- Closes the belt side of a robot arm's elbow. Hirers will knock it.
- Datum: the elbow axis and the arm's centre plane; x to the rear, z up the arm, in mm.
- The casting's rim is 71 mm from the centre plane, with a gasket that closes to 1.3 mm. It follows arcs joined by straight tangents (x, z, radius): (21, −104, 44), (0, 0, 50), (−114, −82, 90 hollow).
- M4 threads at (−2, 44.5), (−43.6, 9.1), (−23.7, −50.9), (−14.5, −118.8), (26, −142.2), (59.2, −99), (50.6, −39.1) and (40.2, 19.1).
- Inside, pulleys of 20.5 mm radius turn at (0, 0) and (21, −105.4). Their shafts end 82 mm from the centre plane.
- Nothing may stand more than 100 mm from the centre plane.
- Indoors, some splashing. 500 a year.

The cover needs lugs, sunk screws and a curved edge in one light piece, so I mould it in PC-ABS and paint it. The wall is 2.5 mm, or 1.8 mm round the screws' notches, and every side has draft for a two-plate tool.

It starts at 72.3 mm, on the closed gasket, and its face is at 89 mm. That leaves about 3 mm over the shaft ends and 11 mm to the limit outside. The edge curves in toward the face. Behind a long crease the face falls away by 5°, and the wall follows it.

Each screw stands on a 4 mm lug at the bottom of a notch that opens to the side. The heads stay inside the outline, where knocks don't reach them. The lugs have holes for pressed-in metal sleeves of 5.6 mm, which carry the screws' force to the casting, so the plastic isn't crushed.

The part in CadQuery (millimetres):

```python
"""Elbow belt cover. The elbow axis lies at x = 0, z = 280 here, and y is the distance from the arm's centre plane."""

import math
import cadquery as cq

UPPER_ARM = 280
DRAFT = math.tan(math.radians(1))
COVER_WALL = 2.5  # mouldings
SPONGE_GAP = 1.3
LIMITER_D = 5.6  # the shank of the sleeves that carry the cover screws' force
PRESS = 0.02
HEAD = 7


def tangents(rounds, inset=0.0):
    circles = [(cq.Vector(u, v), r - inset) for u, v, r in rounds]
    runs = []
    for (a, ra), (b, rb) in zip(circles, circles[1:] + circles[:1]):
        way = math.atan2((b - a).y, (b - a).x) + math.asin((ra - rb) / (b - a).Length)
        out = cq.Vector(math.sin(way), -math.cos(way))
        runs.append((a + out * ra, b + out * rb))
    return runs


def outline(y, rounds, inset=0.0):
    runs = tangents(rounds, inset)
    start = runs[0][0]
    sketch = cq.Workplane("XZ", origin=(0, y, 0)).moveTo(start.x, start.y)
    for (_, b), (c, _) in zip(runs, runs[1:] + runs[:1]):
        sketch = sketch.lineTo(b.x, b.y).tangentArcPoint((c.x, c.y), relative=False)
    return sketch.close().val()


def between(a, b, share):
    return [tuple(p + (q - p) * share for p, q in zip(m, n)) for m, n in zip(a, b)]


def rim_screws(rounds, edge, near):
    """Screw places edge inside an outline, nearest the points given, each as the slot that opens from it to the outside."""
    screws = []
    for u, v in near:
        point, feet = cq.Vector(u, v), []
        for (cu, cv, r), (a, b) in zip(rounds, tangents(rounds)):
            centre = cq.Vector(cu, cv)
            out = (point - centre).normalized() * math.copysign(1, r)
            feet.append((centre + out * (r - edge), out))
            along = (b - a).normalized()
            way = (point - a).dot(along)
            if 0 < way < (b - a).Length:
                out = cq.Vector(along.y, -along.x)
                feet.append((a + along * way - out * edge, out))
        spot, out = min(feet, key=lambda foot: (foot[0] - point).Length)
        screws.append((spot, spot + out * (edge + 2)))
    return screws


def slot(screw, r):
    return [(p.x, p.y, r) for p in screw]


def drafted(rounds, start, end):
    """A prism that has its outline at end and widens toward start."""
    return cq.Workplane(obj=cq.Solid.makeLoft([outline(start, rounds, -abs(end - start) * DRAFT), outline(end, rounds)], True))


RIM = 71
CROWN = 89
JOINT = RIM + SPONGE_GAP
SCREW_EDGE = 5.5
POD = [(21, 176, 44), (0, UPPER_ARM, 50), (-114, 198, -90)]
POD_TABLE = [(19, 179, 34), (-1, UPPER_ARM, 39), (-114, 198, -98)]
ELBOW_SCREWS = rim_screws(POD, SCREW_EDGE, [(-2, 325), (-43, 289), (-24, 229), (-15, 161), (26, 138), (59, 181), (51, 241), (40, 299)])
LUG = 4
BEVEL = ((0.62, 0.05), (0.72, 0.1))
# its face falls away behind a long crease
FACET = (
    cq.Location((14.5, CROWN, 235))
    * cq.Location((0, 0, 0), (0, 1, 0), 3)
    * cq.Location((0, 0, 0), (0, 0, 1), -5)
)


def crowned(wall=0.0):
    height = CROWN - wall - JOINT
    curve = cq.Edge.makeBezier([cq.Vector(*p) for p in ((0, 0), *BEVEL, (1, 1))])
    sections = []
    for k in range(13):
        rise, way, _ = curve.positionAt(k / 12).toTuple()
        sections.append(outline(JOINT + height * rise, between(POD, POD_TABLE, way), wall * (1 - 0.6 * way)))
    shell = cq.Workplane(obj=cq.Solid.makeLoft(sections))
    beyond = cq.Workplane("XY").box(100, 20 + wall, 300, centered=False).translate((-20, -wall, -150))
    return shell.cut(cq.Workplane(obj=beyond.val().moved(FACET)))


# the outer body with its notches, and the room inside it with its bosses
notch = HEAD / 2 + 0.5
outer = crowned()
room = crowned(COVER_WALL)
for screw in ELBOW_SCREWS:
    outer = outer.cut(drafted(slot(screw, notch), CROWN + 1, JOINT + LUG))
    room = room.cut(drafted(slot(screw, notch + 1.7), CROWN, JOINT - 1))

cover = outer.cut(room)

# screw holes
hole_r = LIMITER_D / 2 - 2 * PRESS
for spot, _ in ELBOW_SCREWS:
    hole = cq.Solid.makeCone(
        hole_r + LUG * 0.6 * DRAFT, hole_r, LUG, cq.Vector(spot.x, JOINT, spot.y), cq.Vector(0, 1, 0)
    )
    cover = cover.cut(cq.Workplane(obj=hole))

result = cover
```
